A chain sprocket in a robot's arm must sit on a plain 15 mm shaft without any play and pass 43 N m both ways, yet slide on by hand and come off again for service. The shaft has a 5 mm key, 12 mm long, whose top is 9.5 mm from the axis; on both sides of the sprocket stand bearing rings 14 mm apart, which the part must space and may touch only up to 18 mm diameter. The chain runs midway between them and its links come down to 42 mm diameter; the sprocket's bore can be made to suit. Two per arm make 600 a year.

A press fit would have no play but wouldn't slide on by hand, and a key alone rattles when the torque reverses. A split taper bush solves both, turned from C45 with taper and bore in one chucking.

The bore is 15.03 mm. The taper is 4° a side, from 24.1 to 22.8 mm. Six M3 screws through a 39 mm flange draw the sprocket up it. At 1.3 N m they pull about 13 kN, which presses the bush on the shaft with 13 / (0.07 + 0.15) = 59 kN. Friction then holds 59,000 × 0.15 × 0.0075 = 66 N m, less the little that closing the bush takes, and the key is a reserve.

A 2 mm slit opposite the keyway lets the bush close. Two threaded holes take screws that jack the sprocket off again. The ends narrow to 18 mm and are 14 mm apart, so the bush also spaces the bearings. The flange stays inside the chain.

The part in build123d (millimetres):

```python
"""Sprocket bush. Slides over shaft and key by hand, and spaces the bearings beside it. Six screws at 1.3 N m draw the sprocket up its taper, and friction then holds 60 N m; two of them jack it off again."""

import functools
import math
from build123d import *

CLEAR = {2.5: 2.9, 3: 3.4, 4: 4.5, 5: 5.5, 6: 6.6, 8: 9, 10: 11}
SUNK_HEAD = 2.24  # times the thread's diameter
SLIP = 0.03
LEAD = 0.4
SHAFT_D = 15
RING_D = 18
KEY_W = 5
KEYWAY = 9.8
TAPER_D, TAPER_ANGLE, BUSH_FACE, BUSH_FLANGE_T, BUSH_PCD, BUSH_SLIT = 24, 4, 6.3, 3.3, 31, 2  # the split bushes of the elbow's sprockets
HEAVY = dict(pitch=9.525, roller=5.08, inner=4.78, plate=1.25, height=9, tooth=4.3, teeth=17, rod=110, rod_d=4)  # ANSI 35: 2.16 kN allowed, and the brake holds 1.66 kN
WHEEL_Z = (7, 29)
FLIP = Rot(180, 0, 0)


def polar(r, angle):
    return r * math.cos(math.radians(angle)), r * math.sin(math.radians(angle))


def circle_of(pcd, count, start=0, z=0):
    return [Pos(*polar(pcd / 2, start + 360 * k / count), z) for k in range(count)]


def chamfered(points):
    """The corners of a half section; a third number breaks that corner by so much."""
    out = []
    for before, corner, after in zip(points[-1:] + points[:-1], points, points[1:] + points[:1]):
        if len(corner) == 2:
            out.append(corner)
            continue
        for other in (before, after):
            f = corner[2] / math.dist(corner[:2], other[:2])
            out.append((corner[0] + f * (other[0] - corner[0]), corner[1] + f * (other[1] - corner[1])))
    return out


def half_section(points):
    with BuildSketch(Plane.XZ) as sketch:
        with BuildLine():
            Polyline(*chamfered(points), close=True)
        make_face()
    return sketch.sketch


def turned(points):
    with BuildPart() as part:
        revolve(half_section(points), Axis.Z)
    return part.part


def cut_at(places, tool):
    """Sinks the tool at each place of the part being built."""
    add([place * tool for place in places], mode=Mode.SUBTRACT)


@functools.cache
def plain(d, depth):
    return Solid.make_cylinder(d / 2, depth, Plane.XY.offset(-depth))


@functools.cache
def countersunk(d, depth, below=0):
    head = SUNK_HEAD * d + 2 * below
    return turned([(0, 0), (head / 2, 0), (CLEAR[d] / 2, (CLEAR[d] - head) / 2), (CLEAR[d] / 2, -depth), (0, -depth)])


SHAFT_BORE, SPROCKET_HUB_R, SPROCKET_BACK = SHAFT_D + SLIP, 19.5, -HEAVY["tooth"] / 2


def taper_at(z):
    return TAPER_D / 2 - (z - SPROCKET_BACK) * math.tan(math.radians(TAPER_ANGLE)), z


SPROCKET_BUSH = [(SHAFT_BORE / 2, -WHEEL_Z[0], 0.3), (RING_D / 2, -WHEEL_Z[0]), (RING_D / 2, -BUSH_FACE), (SPROCKET_HUB_R, -BUSH_FACE, LEAD), (SPROCKET_HUB_R, BUSH_FLANGE_T - BUSH_FACE, LEAD),
                 taper_at(BUSH_FLANGE_T - BUSH_FACE), (*taper_at(BUSH_FACE), 0.3), (RING_D / 2, BUSH_FACE), (RING_D / 2, WHEEL_Z[0]), (SHAFT_BORE / 2, WHEEL_Z[0], 0.3)]
BUSH_SCREWS, JACK_HOLES = ([p * FLIP for p in circle_of(BUSH_PCD, count, start, -BUSH_FACE)] for count, start in ((6, 30), (2, 60)))

with BuildPart() as part:
    revolve(half_section(SPROCKET_BUSH), Axis.Z)
    cut_at(BUSH_SCREWS, countersunk(3, BUSH_FLANGE_T))
    cut_at(JACK_HOLES, plain(3, BUSH_FLANGE_T))
    Box(KEYWAY, KEY_W, 2 * WHEEL_Z[0], align=(Align.MIN, Align.CENTER, Align.CENTER), mode=Mode.SUBTRACT)
    Box(SPROCKET_HUB_R, BUSH_SLIT, 2 * WHEEL_Z[0], align=(Align.MAX, Align.CENTER, Align.CENTER), mode=Mode.SUBTRACT)

result = part.part
```
